Left side wall of a low AGV's welded chassis; 200 a year. Datum: floor level at mid-vehicle, x to the right, y lengthwise, z up. The outer face lies at x −283.

It joins:
- floor plate, top at z 29
- four 4 mm cross walls at y ±242 and ±428
- two 8 mm caster shelves, underside z 128, reaching y ±584; each caster may carry 2 kN
- top plate, underside z 362, M6 screws at x −262, y ±140 and ±400
- covers, M4: y ±190 and ±438 at z 52, 100, 340; y ±466 at z 76, 208, 340
- air slot in the end cover at +y, y 482 to 574, z 211 to 231, to be left open
- screen pocket 226 × 130 at y 222, z 249
- isolator, 40 mm barrel at y 25, z 240, M4 on a 54 square
- a motor's end, 60 mm square, reaching x −280 at y −133.5, z 235

The 200 mm drive wheel comes off sideways, hanging at y 4.5, z 81. A hinge screw with a 24 mm head is fitted from outside at y −150, z 54. Caster wheels (100 mm, trail 45) swivel about x −185, y ±530.

One plate has to tie floor, cross walls, shelves and top together and still let a wheel through. I laser it from 4 mm S235 and turn a 31 mm flange inward along the top, which stiffens the edge and takes clinch nuts for the top plate's screws.

The wheel arch is open below, with a radius of 106 mm about z 82. It clears the hanging tyre by 1.5 mm. A 28 mm hole gives reamer, tap and screw their way to the hinge, and a 77 × 74 mm window clears the motor's end.

At each end a horn runs out to y ±574 to carry the caster shelf. Its lower edge climbs from z 55 to 113, over the swivelling wheel. Slots 0.2 mm larger than the tabs of walls and shelves locate everything for welding.

Two windows beside the batteries save weight; the one at +y is lower because the screen opening sits above it. The 22 M4 holes are tapped after welding, so the covers need no loose nuts.

The part in CadQuery (millimetres):

```python
"""Left frame."""

import cadquery as cq

CLINCH = {4: (5.4, 7.9, 2), 6: (8.7, 11, 4)}  # self-clinching nuts: hole, body, height
HALF_WIDTH = 285
TOP_Z = 368
SKIN = 2
SEAM_Y = 451
PANEL_SCREW_Y, PANEL_SCREW_Z, SILL_SCREW_Z = (-438, -190, 190, 438), (100, 340), 52
SHELL_SCREW_Y, SHELL_SCREW_Z = 466, (76, 208, 340)
VENT_Z = 221
VENT_HIGH = 20
SCREEN_Y = 222
SCREEN_Z = 249
SCREEN_LONG = 226
SCREEN_HIGH = 130
ISOLATOR_Y = 25
ISOLATOR_Z = 240
ISOLATOR_PITCH = 54
TOP_T, TOP_SCREW_X, TOP_SCREW_Y = 6, 262, (-400, -140, 140, 400)
FRAME_X = HALF_WIDTH - SKIN
FRAME_TOP = TOP_Z - TOP_T
PLATE, FLOOR_Z, FLANGE_X, FRAME_Y = 4, 25, 252, 480
INNER_Y, OUTER_Y = 240, 426  # inner faces of the bulkheads
SHELF_T = 8
SHELF_Y = 584
TAB = 16
TAB_PLAY = 0.2
TAB_Z = (120, 330)
SHELF_TAB_Y = 510
CASTER_HIGH = 128
HORN_Z = 55  # the horns start so high, and pass over the sweep of the caster wheels
ARCH_R, ARCH_Z = 106, 82  # round the wheel as it hangs when the vehicle is jacked up
PIVOT_Y = -150
PIVOT_Z = 54
PIVOT_ACCESS = 28  # in each side frame, for reamer, tap, screw and driver
FLOOR_TOP = FLOOR_Z + PLATE
WALL_X = FRAME_X - PLATE
SHELF_TOP = CASTER_HIGH + SHELF_T
ISOLATOR_D = 40
BEND = 1.25 * PLATE  # inner radius of the bend


def grid(xs, ys):
    return [(x, y) for x in xs for y in ys]


def pair(value, middle=0):
    return middle - value, middle + value


BULKHEAD_Y = (*pair(INNER_Y + PLATE / 2), *pair(OUTER_Y + PLATE / 2))

# An upright wall with its top flange turned inward
frame = (
    cq.Workplane("XZ")
    .moveTo(-FRAME_X, FLOOR_TOP)
    .lineTo(-FRAME_X, FRAME_TOP - PLATE - BEND)
    .tangentArcPoint((BEND + PLATE, BEND + PLATE))
    .lineTo(-FLANGE_X, FRAME_TOP)
    .lineTo(-FLANGE_X, FRAME_TOP - PLATE)
    .lineTo(-WALL_X + BEND, FRAME_TOP - PLATE)
    .tangentArcPoint((-BEND, -BEND))
    .lineTo(-WALL_X, FLOOR_TOP)
    .close()
    .extrude(SEAM_Y - 1, both=True)
)

outside = cq.Workplane("YZ", origin=(-FRAME_X, 0, 0))
wall_top = FRAME_TOP - 13
wall = (
    outside.center(0, (FLOOR_TOP + wall_top) / 2)
    .rect(2 * FRAME_Y, wall_top - FLOOR_TOP)
    .extrude(PLATE)
)

# horns that carry the caster shelves
horn = (
    cq.Workplane("YZ", origin=(-FRAME_X, 0, 0))
    .polyline([
        (FRAME_Y, HORN_Z),
        (SHELF_Y - 10, CASTER_HIGH - 15),
        (SHELF_Y - 10, SHELF_TOP + 15),
        (FRAME_Y, VENT_Z - VENT_HIGH),
    ])
    .close()
    .extrude(PLATE)
)
frame = frame.union(wall).union(horn).union(horn.mirror("XZ"))

# the wheel comes off through this arch
arch = (
    cq.Workplane("YZ", origin=(-FRAME_X, 0, 0))
    .pushPoints([(0, 0)])
    .slot2D(2 * ARCH_Z + 2 * ARCH_R, 2 * ARCH_R, 90)
    .extrude(PLATE)
)
frame = frame.cut(arch)

screen = ((SCREEN_Y - SCREEN_LONG / 2, SCREEN_Z - SCREEN_HIGH / 2), (SCREEN_Y + SCREEN_LONG / 2, SCREEN_Z + SCREEN_HIGH / 2), 8)
bays = [((-408, 58), (-262, 318), 20), ((262, 58), (408, 158), 20)]  # windows that lighten it beside the batteries
for (y0, z0), (y1, z1), r in [screen, ((-175, 198), (-98, 272), 16), *bays]:
    window = (
        cq.Workplane("YZ", origin=(-FRAME_X, 0, 0))
        .center((y0 + y1) / 2, (z0 + z1) / 2)
        .rect(y1 - y0, z1 - z0)
        .extrude(PLATE)
        .edges("|X")
        .fillet(r)
    )
    frame = frame.cut(window)

# slots for the neighbours' tabs
for points, size in (
    (grid(BULKHEAD_Y, TAB_Z), (PLATE + TAB_PLAY, TAB + TAB_PLAY)),
    (grid(pair(SHELF_TAB_Y), [CASTER_HIGH + SHELF_T / 2]), (TAB + TAB_PLAY, SHELF_T + TAB_PLAY)),
):
    slots = cq.Workplane("YZ", origin=(-FRAME_X, 0, 0)).pushPoints(points).rect(*size).extrude(PLATE)
    frame = frame.cut(slots)

screws = grid(PANEL_SCREW_Y, (*PANEL_SCREW_Z, SILL_SCREW_Z)) + grid(pair(SHELL_SCREW_Y), SHELL_SCREW_Z)
isolator = grid(pair(ISOLATOR_PITCH / 2, ISOLATOR_Y), pair(ISOLATOR_PITCH / 2, ISOLATOR_Z))
for points, d in (
    ([(PIVOT_Y, PIVOT_Z)], PIVOT_ACCESS),
    (screws, 4),
    ([(ISOLATOR_Y, ISOLATOR_Z)], ISOLATOR_D + 2),
    (isolator, 4),
):
    holes = cq.Workplane("YZ", origin=(-FRAME_X, 0, 0)).pushPoints(points).circle(d / 2).extrude(PLATE)
    frame = frame.cut(holes)

top_holes = (
    cq.Workplane("XY", origin=(0, 0, FRAME_TOP))
    .pushPoints([(-TOP_SCREW_X, y) for y in TOP_SCREW_Y])
    .circle(CLINCH[6][0] / 2)
    .extrude(-PLATE)
)

result = frame.cut(top_holes)
```
